Please design the straight member between the elbow and the wrist of a light force-feedback arm. The two axes are 200 mm apart.

It fits a 16.1 mm socket at each end. The elbow socket's bottom is 24 mm from the elbow axis and its mouth 44 mm. The wrist socket's bottom is 21 mm from the wrist axis and its mouth 36 mm. Cross pins of 2 mm, unhardened and parallel to the elbow axis, pass through, 31.5 mm from the elbow axis and 28.5 mm from the wrist axis.

The user's hand hangs from the wrist, 323 mm ahead of the elbow axis and 213 mm below the member's line. A jerk there reaches 70 N in any direction. The user feels every gram, so keep it light. Output is 24 a year, for indoor use.

Light and stiff in every direction, twisting included, means a round tube.

The sockets fix the outside at 16 mm, with 0.05 mm all round for adhesive. The length is 200 - 24 - 21 = 155 mm, so that the tube bottoms at both ends and sets the distance between the axes.

That leaves the wall. With 1.2 mm the section modulus is 192 mm³. The worst moment is at the elbow socket's mouth, 351 mm from the hand: 70 N x 351 mm / 192 mm³ = 128 MPa. Drawn 7075-T6 yields near 500 MPa, so a jerk leaves no bend. The tube weighs about 24 g.

It is sawn from stock, and the two cross holes, each 7.5 mm from an end, are reamed to 2 mm. The pins are there in case the adhesive fails, but unhardened ones may not hold. A sideways jerk twists the tube with 70 N x 213 mm = 14.9 N m, which is 932 N on each side of a pin, or 297 MPa in shear, and soft steel can shear from about 240 MPa. Hardened dowel pins of the same 2 mm, good for over 600 MPa, must be fitted instead. Both holes lie inside the sockets, where the tube is supported.

CAD program (FreeCAD, mm):

```python
"""Forearm tube. z = 0 is its elbow end, 24 mm from the elbow axis, and z runs toward the wrist."""

import FreeCAD as App
import Part
from FreeCAD import Vector

FOREARM_L = 200
TUBE_D = 16
TUBE_WALL = 1.2
BLOCK_SOCKET = 24
TUBE_PIN = 7.5
WRIST_SOCKET = 21
Y = Vector(0, 1, 0)

FOREARM_TUBE_L = FOREARM_L - BLOCK_SOCKET - WRIST_SOCKET


def pinned_tube(d, wall, length, pin, from_end):
    tube = Part.makeCylinder(d / 2, length)
    tube = tube.cut(Part.makeCylinder(d / 2 - wall, length))
    for z in (from_end, length - from_end):
        tube = tube.cut(Part.makeCylinder(pin / 2, 2 * d, Vector(0, -d, z), Y))
    return tube


result = pinned_tube(TUBE_D, TUBE_WALL, FOREARM_TUBE_L, 2, TUBE_PIN)
Part.show(result)
```
